To trim its cooling, a chiller lets compressor gas of about 80 °C and up to 38 bar through a pulsed valve, and this pipe brings the gas to that valve from a tee in the discharge line. With x rearward from the cabinet's front edge, y to the left of its centre plane and z from the floor, in mm, the tee opens downward at (215, 227, 366) and the valve, fixed to the floor pan, opens to the left at (612, -3, 116), each with a socket of 8 bore and 8 depth; cushioned clips hold the pipe at (270, 190, 116) and (612, 150, 116). It must pass between a loop of the discharge line, whose side is at y 176, and a liquid pipe whose near side is at y 220, and over flanges that reach z 102 at x 337 and 583. Yearly need: 1,500.

I bend this pipe from a single 5/16 copper tube, 7.94 outside, and braze it into tee and valve. There is no joint along the way.

From the tee it drops upright, then leans inward by about 20° to reach y 190. There it has 10 to the discharge loop and 26 to the liquid pipe. The larger gap is on the liquid's side, which the hot tube shouldn't warm. It runs rearward at z 116, the height of valve and clips, and passes 10 above the flanges. A square bend at x 612 then leads it across to the valve.

The long run of 397 grows by 397 × 0.000017 × 60 = 0.4 when it heats from 20 to 80 °C. The legs at right angles to it flex by that much, and the clips' cushions give way.

All bends have a radius of 16. The wall of 0.8 carries 3.8 × 6.34 / (2 × 0.8) = 15 MPa.

The model, in build123d:

```python
"""Hot gas line."""

from build123d import *

UP = (0, 0, 1)
DOWN = (0, 0, -1)
AFT = (1, 0, 0)
CUT = Mode.SUBTRACT
BEND_D = 7.94
TUBE_LAP = 8
VALVE_X = 612
LOW_RUN = 116
SOLENOID_Y = -35
RECEIVER_X = 674
RECEIVER_Y = 5
RECEIVER_IN = 235
RECEIVER_STUB = 56
TEE_SEAT = 9
DISCHARGE_PITCH = 40
LOOP_Z = (125, 383)
DISCHARGE_Y = 227
LIQUID_Y = 224
HOT_GAS_Y = 190


def piped(points, d, wall, r):
    """A tube along a line of points, with bends of radius r."""
    with BuildLine() as path:
        FilletPolyline(*points, radius=r) if len(points) > 2 else Line(*points)
    with BuildSketch(Plane(points[0], z_dir=Vector(points[1]) - Vector(points[0]))) as section:
        Circle(d / 2)
        if wall:
            Circle(d / 2 - wall, mode=CUT)
    sweep(section.sketch, path.wire())


SOLENOID_HALF = 32


def in_tee(at, way):
    """Where the tube ends that leaves a tee that way."""
    return tuple(Vector(at) + Vector(way) * TEE_SEAT)


RECEIVER_SEAT = RECEIVER_Y + RECEIVER_STUB - TUBE_LAP
SWITCH_TAP, HIGH_TAP, HOT_GAS_TAP = [((295 - k * DISCHARGE_PITCH, DISCHARGE_Y, LOOP_Z[1]), way) for k, way in enumerate((Vector(0, -1, 1).normalized(), UP, DOWN))]
COIL_OUT = (165, LIQUID_Y, LOW_RUN)
LIQUID_LINE = ([in_tee(COIL_OUT, AFT), (VALVE_X, LIQUID_Y, LOW_RUN), (VALVE_X, LIQUID_Y, RECEIVER_IN), (RECEIVER_X, 150, RECEIVER_IN), (RECEIVER_X, RECEIVER_SEAT, RECEIVER_IN)], BEND_D, 0.8, 16)
HOT_GAS_LINE = ([in_tee(*HOT_GAS_TAP), (*HOT_GAS_TAP[0][:2], 220), (HOT_GAS_TAP[0][0], HOT_GAS_Y, LOW_RUN), (VALVE_X, HOT_GAS_Y, LOW_RUN),
                 (VALVE_X, SOLENOID_Y + SOLENOID_HALF - TUBE_LAP, LOW_RUN)], *LIQUID_LINE[1:])
line = HOT_GAS_LINE

with BuildPart() as tube:
    piped(*line)

result = tube.part
```
